On one cheek of a robot's forearm, the outer ring of an angular contact bearing (40 by 52 by 7 mm) has to be pressed inward with about 150 N through a shim ring of 47 by 52 mm, which is chosen at assembly to stand 0.05 mm proud of the cheek's flat face. The face has four M3 threads on a circle of 62 mm about the bearing's axis; a shaft end of 40 mm and the bearing's inner ring, 46 mm across, turn in the middle, and the shaft end stands 1 mm out. A belt runs 8 mm above the face, and a cover leaves a room 84 mm across. Design the part that does the pressing, for 1,200 arms a year.

The shim already sets the preload, so this part needs only to be flat and stiff. A laser-cut ring of S235, 2 mm thick and zinc-plated, needs no machining.

The bore of 48 mm leaves 1 mm all round to the turning inner ring, and 4 mm to the shaft end, which stands 1 mm into it. It still covers the shim from 48 to 52 mm diameter. The outside, 72 mm, puts 3.3 mm of metal beyond the four 3.4 mm screw holes and stays inside the cover.

150 N comes to 38 N a screw, far below what an M3 holds. The screws stand only 5 mm outside the shim, so the ring has little lever to bend over. With button heads the whole stands under 4 mm high, well below the belt.

The part in FreeCAD (millimetres):

```python
"""Bearing retainer."""

import math
import FreeCAD as App
import Part
from FreeCAD import Vector


def polar(radius, angle, centre=(0, 0)):
    return centre[0] + radius * math.cos(math.radians(angle)), centre[1] + radius * math.sin(math.radians(angle))


def ring(diameter, count, start=0, centre=(0, 0)):
    return [polar(diameter / 2, start + 360 * k / count, centre) for k in range(count)]


CLEARANCE = {3: 3.4, 4: 4.5, 5: 5.5, 6: 6.6, 8: 9, 10: 11, 16: 18}
T_RETAINER_PCD = 62
T_RETAINER = (72, 48, 2)


def flat_ring(outer, inner, thickness, holes=(), hole=0):
    disc = Part.makeCylinder(outer / 2, thickness)
    cutters = [Part.makeCylinder(inner / 2, thickness)]
    for x, y in holes:
        cutters.append(Part.makeCylinder(hole / 2, thickness, Vector(x, y, 0)))
    return disc.cut(cutters)


result = flat_ring(*T_RETAINER, ring(T_RETAINER_PCD, 4, 45), CLEARANCE[3])
Part.show(result)
```
